Pupils see this disc as the turning top of a small robot arm's base. It keeps dirt out of the ball race and carries threads for their own sensors. Datum: the turning axis (mm).

- It lies on a steel plate 91 across. The race's well below is 92.7 across at its mouth.
- The housing's top is 109 across flats, and the disc may not overhang it.
- Four pan-head screws, heads 5.6 across and 2.4 high, stand up from the plate on a 14 mm circle.
- The arm's foot sits on top. Its six screws pass through steel spacers, 6 across and 3 long, at (24, 5.6), (24, -4.4), (±16.5, -7) and (±8.25, -15.25). The spacers carry the clamping force.
- Eight M3 heat-set inserts, 3 long, for 5.0 holes: pairs 15 apart on an 84 mm circle, centred at 0°, 90°, 180° and 270°.
- Two stick-on tie mounts, 12.5 square, hold the arm's leads down on the disc at (40, 5) and (23, 37).
- Light loads, indoors, visible face; 1,000 a year.

The spacers take the clamping force, so the disc only covers and carries light sensors. That allows acrylic, which comes with a gloss face and takes hot inserts. It is flat, so laser cutting makes the whole part with no tool.

The thickness is 3 mm, to match the spacers and the inserts. But sheet sold as 3 mm can be 3.3 mm or more; it would stand 0.3 mm proud of the spacers and take the clamping force itself. So only sheet that measures 2.8 to 3.0 mm may be cut. The diameter of 107 mm covers the 92.7 mm well with 7 mm to spare all round and stays inside the housing's 109 mm flats.

The spacer holes are 6.2 mm, which leaves 0.1 mm round each spacer, so the screws don't load the acrylic sideways. The centre bore has to clear four screw heads whose outer edges reach 19.6 mm across, and 21 mm does that. The insert holes are 5.0 mm, as the inserts ask. A tie mount at (40, 5) covers the insert at (41.3, 7.5), so pupils could use only seven of the eight threads. The holes stay where they are asked for, so the designer of the arm's leads is asked to stick that mount on at (39, -20), 25 mm away, and to let its lead out by 25 mm on either side of it. There its middle is 12.7 mm from the nearest insert's, and half the mount's diagonal and the hole's radius take up only 11.3 mm of that. Its corners reach at most 52.7 mm from the axis, and the disc 53.5 mm. Until the mount is moved, the eighth thread stays covered.

CAD program (build123d, mm):

```python
"""Turntable."""

import math
from build123d import *

EAR_PITCH_X = 48
STANDOFF_L = 4
FLANGE_T = 0.9
INSERT_HOLE = 5
SHEET = 2
PCD = 16.5
U_WIDTH = 56
END_HOLE_Y = (8.5, 18.5)
LEG = U_WIDTH / 2 - SHEET  # half the inside width of the arm's U-shaped bracket
PATTERN_Y = LEG - FLANGE_T - STANDOFF_L
DISC_D = 107
DISC_T = 3  # cut only from sheet that measures 2.8 to 3.0, so that it doesn't stand proud of the spacers
INSERT_CIRCLE, INSERT_PAIR = 84, 15
ARM_Y = -7  # the arm's middle plane, off the pan axis
SPACER_HOLE = 6.2
DISC_BORE = 21
CRADLE_BOLTS = [*[(-EAR_PITCH_X / 2, y) for y in END_HOLE_Y], (-PCD, PATTERN_Y), (PCD, PATTERN_Y), (-PCD / 2, PATTERN_Y + PCD / 2), (PCD / 2, PATTERN_Y + PCD / 2)]
DISC_INSERTS = [tuple(Vector(math.sqrt(INSERT_CIRCLE**2 - INSERT_PAIR**2) / 2, s * INSERT_PAIR / 2).rotate(Axis.Z, a))[:2] for a in range(0, 360, 90) for s in (-1, 1)]
CRADLE_FEET = [(-x, ARM_Y + PATTERN_Y - y) for x, y in CRADLE_BOLTS]

with BuildPart() as disc:
    with BuildSketch():
        Circle(DISC_D / 2)
        with Locations(*DISC_INSERTS):
            Circle(INSERT_HOLE / 2, mode=Mode.SUBTRACT)
        # Spacers carry the arm's foot on the steel plate, so that its screws don't squeeze the acrylic; the bore clears the plate's four screw heads
        with Locations(*CRADLE_FEET):
            Circle(SPACER_HOLE / 2, mode=Mode.SUBTRACT)
        Circle(DISC_BORE / 2, mode=Mode.SUBTRACT)
    extrude(amount=DISC_T)

result = disc.part
```
